The right forelimb of an animated dinosaur swings 12° each way on a cross shaft at the shoulder. It needs a rigid bone under its foam; elbow and wrist do not move. One per figure, 40 a year.

Work in the arm's middle plane, from the shaft's centre. A steel hub 31.75 mm square sits on the shaft, and its lower face looks toward the elbow. The middle of the flesh passes 4 mm forward and 195 down, 18 and 270, 73 and 333, 133 and 373, and reaches the wrist at 214 forward and 435 down. There the hand points 38° forward of straight down. The flesh is never less than 37 mm deep round that middle line. The foam hand slides on from the end and can take up to 42 mm of bone past the wrist.

A visitor may pull with 150 N on the end of the bone, in any direction. Stay below 141 MPa.

The line has one clear bend at the elbow and a slight one at the wrist, so a single bent tube follows it without a joint. It is mild steel, welded to the hub's lower face.

The pull decides the section. From the weld to the end of the bone is 509 mm, so 150 N gives 76 N m. A 19 mm tube with a 4 mm wall has a section modulus of 602 mm³ and sees 127 MPa. With a 3 mm wall it would be 144, over the limit. A round tube also suits a pull from any side.

The elbow's corner lies 20 mm forward and 285 mm down. The tube turns 50° there and 16° back before the wrist, both at a radius of 60 mm, so one bending tool makes both. It runs 40 mm past the wrist into the palm, 2 mm short of the room in the hand, which gives the foam a firm hold.

CAD program (build123d, mm):

```python
"""Right arm core."""

import math
from build123d import *

def sin(degrees):
    return math.sin(math.radians(degrees))


def cos(degrees):
    return math.cos(math.radians(degrees))


def polar(radius, degrees, about=(0, 0)):
    return (about[0] + radius * cos(degrees), about[1] + radius * sin(degrees))


SHOULDER = (-462, 1135)
ARM_TUBE_D, ARM_TUBE_WALL, ELBOW_R = 19.05, 4, 60
ELBOWS = {-1: (-462, 935), 1: (-482, 850)}
ARM_HUB_D = 31.75
LEFT_ARM_ROWS = [(-462, 1212, 0, 12, 7), (-462, 1198, 0, 44, 24), (-462, 1165, 0, 70, 42), (-464, 1110, 0, 75, 54), (-468, 1050, 4, 70, 58), (-462, 985, 2, 64, 56), (-460, 930, -20, 68, 56),
                 (-498, 875, -40, 60, 52), (-555, 828, -46, 50, 46), (-607, 783, -42, 38, 40), (-628, 758, -38, 37, 37)]
RIGHT_ARM_ROWS = [(-462, 1212, 0, 12, 7), (-462, 1198, 0, 44, 24), (-462, 1165, 0, 70, 42), (-464, 1100, 0, 75, 54), (-466, 1020, 0, 70, 58), (-466, 940, -4, 63, 56), (-480, 865, -24, 66, 56),
                  (-535, 802, -44, 58, 52), (-595, 762, -48, 49, 47), (-650, 724, -44, 39, 40), (-676, 700, -38, 37, 37)]


def bend_line(corners, radius):
    if len(corners) == 2:
        return Wire(Edge.make_line(*corners))
    with BuildLine() as path:
        FilletPolyline(corners, radius=radius)
    return path.wire()


def swept(path, diameter, wall=0):
    """Rod or tube bent along a path."""
    with BuildPart() as rod:
        with BuildSketch(Plane(path @ 0, x_dir=(0, 0, 1), z_dir=path % 0)), Locations(Rot(0, 0, 40)):
            Circle(diameter / 2)
            if wall:
                Circle(diameter / 2 - wall, mode=Mode.SUBTRACT)
        sweep(path=path)
    return rod.part


ARM_ROWS = {-1: LEFT_ARM_ROWS, 1: RIGHT_ARM_ROWS}


def arm_line(side):
    """The arm's core from the shoulder, round the elbow and the wrist, into the palm."""
    x, z, tilt = ARM_ROWS[side][-1][:3]
    return [SHOULDER, ELBOWS[side], polar(-25, tilt - 90, (x, z)), polar(40, tilt - 90, (x, z))]


def from_first(line):
    return [(x - line[0][0], z - line[0][1]) for x, z in line]


def arm_core_line(side):
    line = from_first(arm_line(side))
    return [tuple(Vector(line[1]).normalized() * (ARM_HUB_D / 2))[:2], *line[1:]]


corners = arm_core_line(1)
radius = ELBOW_R
diameter = ARM_TUBE_D
wall = ARM_TUBE_WALL

result = swept(bend_line(corners, radius), diameter, wall)
```
